- 800 a year, two per machine. Each holds one front corner of the plastic canopy over a spraying multicopter's electronics.
- Datum: on the deck, midway between two M4 screw holes at y = ±19.5; x points outward, z up. Those screws already go down into the frame there and may be shared.
- The canopy's inner face leans inward by 13 degrees from upright. Extended down, it would meet the deck at x = 13.6.
- An M4 screw comes from outside, square to that face, and meets it 13.7 mm above the deck. It is undone whenever the electronics need attention, with no access from inside.
- Load: the canopy weighs about 0.3 kg. At three times its weight, shared by four corners, that is about 2 N, plus the push of a soft EPDM foam seal, 5 mm wide and about 1.24 m long, which runs round the deck and which the canopy squeezes by a third.

Squeezed by a third, soft EPDM foam presses with roughly 0.03 MPa. Over 5 x 1240 mm that is about 190 N, so each corner carries close to 50 N, nearly all of it from the seal. That is still little for a metal strip, and what matters is that the bracket's face lies flat against the canopy; otherwise the screw would pull the thin plastic out of shape. A bent strip does that: 1.5 mm 5052, laser-cut, with one bend. Taken as a beam on its two screws, 39 mm apart, its 12 mm wide foot bears 50 x 39 / 4 = 490 N mm, or about 110 MPa; with the twist from the upright it is about 120 MPa. In the H32 temper the sheet yields at 160 MPa or more.

The foot is 12 x 52 mm and has two 4.5 mm holes for the frame screws. From its middle an 18 mm wide tongue runs out to x = 13.6 and turns up, leaning back by 13 degrees, so that its outer face coincides with the canopy's inner one. The upright is 23 mm long, enough to surround the screw.

In 1.5 mm of sheet an M4 thread would have only two turns, too few for a screw that is undone often. I cut a 5.4 mm hole instead, square to the upright, for a pressed-in clinch nut. It stays put when the canopy is off, and nobody needs to hold it from inside.

CAD program (CadQuery, mm):

```python
"""Front canopy bracket."""

import math
import cadquery as cq

CLEAR = {3: 3.4, 4: 4.5, 5: 5.5, 6: 6.6, 8: 9}  # ISO 273 medium
DECK_Z = 451
SEAT_R = 168
SEAT_SCREWS = [(x, y) for x in (-18, 18) for y in (-19.5, 19.5)]
CANOPY_PLAN = (183, 207, 166, 296)
CANOPY_T = 1.5
LEDGE_Z = 454.5
LEDGE_W = 9
FACET_LEAN = (8, 32, 17, 13, 24)  # front, rear, sides, front corners, rear corners
CANOPY_SCREW_Z = 465
BRACKET_T, BRACKET_BEND, BRACKET_H, BRACKET_W = 1.5, 1.5, 23, 18
BRACKET_FOOT, CLINCH_HOLE = (12, 52), 5.4


def tan(angle):
    return math.tan(math.radians(angle))


def polar(radius, angle, side=0):
    """The place at that radius along a ray, and so far to the left of it."""
    c, s = math.cos(math.radians(angle)), math.sin(math.radians(angle))
    return (radius * c - side * s, radius * s + side * c)


BRACKET_R = SEAT_R + SEAT_SCREWS[-1][0]


def bracket_heel(lean):
    """From the bracket's screws out to where the canopy's inner skin would meet the deck."""
    return CANOPY_PLAN[3] / math.sqrt(2) - LEDGE_W - CANOPY_T / math.cos(math.radians(lean)) + (LEDGE_Z - DECK_Z) * tan(lean) - BRACKET_R


def clinch_rise(lean):
    return CANOPY_SCREW_Z - DECK_Z - polar(CANOPY_T, lean)[1]


lean = FACET_LEAN[3]

heel, rise = bracket_heel(lean), clinch_rise(lean)
x, z = polar(BRACKET_H, 90 + lean)
nx, nz = polar(1, lean)  # outward normal of the leaning flange
inner = heel - BRACKET_T / tan((90 - lean) / 2)

foot = (
    cq.Workplane("XY")
    .box(*BRACKET_FOOT, BRACKET_T, centered=(True, True, False))
    .edges("|Z")
    .fillet(3)
    .faces(">Z")
    .workplane(origin=(0, 0, 0))
    .pushPoints([(0, y) for _, y in SEAT_SCREWS[2:]])
    .hole(CLEAR[4])
)

strip = (
    cq.Workplane("XZ", origin=(0, BRACKET_W / 2, 0))
    .polyline([
        (0, 0),
        (heel, 0),
        (heel + x, z),
        (heel + x - BRACKET_T * nx, z - BRACKET_T * nz),
        (inner, BRACKET_T),
        (0, BRACKET_T),
    ])
    .close()
    .extrude(BRACKET_W)
    .edges(cq.selectors.NearestToPointSelector((heel, 0, 0)))
    .fillet(BRACKET_BEND + BRACKET_T)
    .edges(cq.selectors.NearestToPointSelector((inner, 0, BRACKET_T)))
    .fillet(BRACKET_BEND)
)

clinch = (
    cq.Workplane(cq.Plane(origin=(heel - rise * tan(lean), 0, rise), xDir=(0, 1, 0), normal=(nx, 0, nz)))
    .circle(CLINCH_HOLE / 2)
    .extrude(2 * BRACKET_T, both=True)
)

result = foot.union(strip).cut(clinch)
```
